Two posts, 600 mm apart, hold up the beam of a dosing machine, on which a needle head runs sideways. The posts stand on a wet deck. Heights are from the foot, depths from the beam's back, which rests on the post's front.

The beam spans heights from 118 to 232 mm. Two M8 screws come through it at 133 and 189 mm and reach 15 mm into the post. From below, two M8 screws come up through the deck at depths of 15 and 65 mm and reach 19 mm in.

In the worst case the needles catch while the drive pushes at its peak. Each post then takes 1.1 kN sideways, along the beam, and 1.0 kN in depth, both at a height of 175 mm. Stiffness matters more than strength, since the needles must find wells 9 mm apart. 40 a year.

A solid bar is the simplest stiff post: 60 x 80 mm in 6061, sawn and faced to 204 mm, with the 80 mm in depth to spread the foot screws.

Sideways, 1.1 kN at 175 mm is 193 N m. On 80 × 60² / 6 = 48 cm³ that makes 4 MPa, and the load in depth adds 3. The post bends by about 0.02 mm, which doesn't matter against a 9 mm pitch. Sideways it tips about its edge, 30 mm from the foot screws, so they take 3.2 kN each; the load in depth adds up to 2.6 kN on one of them.

The foot threads are 22 mm deep and those in front 18, a few millimetres more than the screws reach, and generous because the threads are in aluminium. All are blind. The top ends 15 mm above the upper beam screw. Only the foot needs facing, as it sets the post upright. Anodising protects it from the wet.

CAD program (build123d, mm):

```python
"""Bridge post. The origin is the middle of its foot; the beam's back lies at y = -40."""

from build123d import *

def row(count, pitch):
    return [(k - (count - 1) / 2) * pitch for k in range(count)]


PITCH = {3: 0.5, 4: 0.7, 5: 0.8, 6: 1, 8: 1.25, 10: 1.5, 16: 2}
TAP_DRILL = {3: 2.5, 4: 3.3, 5: 4.2, 6: 5, 8: 6.8, 10: 8.5, 16: 14}
WAIST_Z = 720
SKIN_T = 1
DECK_Z = WAIST_Z + SKIN_T
X_AXIS_Z = 896
BEAM_BOLT_Z = (-42, 14)
BRIDGE_POST = (60, 80)
BRIDGE_POST_H = 204
BRIDGE_FOOT_Y = row(2, 50)
CUT = Mode.SUBTRACT
Y = Vector(0, 1, 0)
Z = Vector(0, 0, 1)


def bosses(points, normal, d, height, mode=Mode.ADD):
    with Locations(*[Plane(p, z_dir=normal) for p in points]):
        Cylinder(d / 2, height, align=(Align.CENTER, Align.CENTER, Align.MIN), mode=mode)


def holes(points, normal, d, depth):
    """Holes into the face that looks along normal. A tapped through hole is drawn at its major diameter."""
    bosses(points, -normal, d, depth, CUT)


def tapped(points, normal, d, depth):
    """Blind threads, drilled three pitches deeper."""
    holes(points, normal, d, depth)
    holes(points, normal, TAP_DRILL[d], depth + 3 * PITCH[d])


w, d = BRIDGE_POST
with BuildPart() as post:
    Box(w, d, BRIDGE_POST_H, align=(Align.CENTER, Align.CENTER, Align.MIN))
    tapped([(0, y, 0) for y in BRIDGE_FOOT_Y], -Z, 8, 22)
    tapped([(0, -d / 2, X_AXIS_Z - DECK_Z + z) for z in BEAM_BOLT_Z], -Y, 8, 18)

result = post.part
```
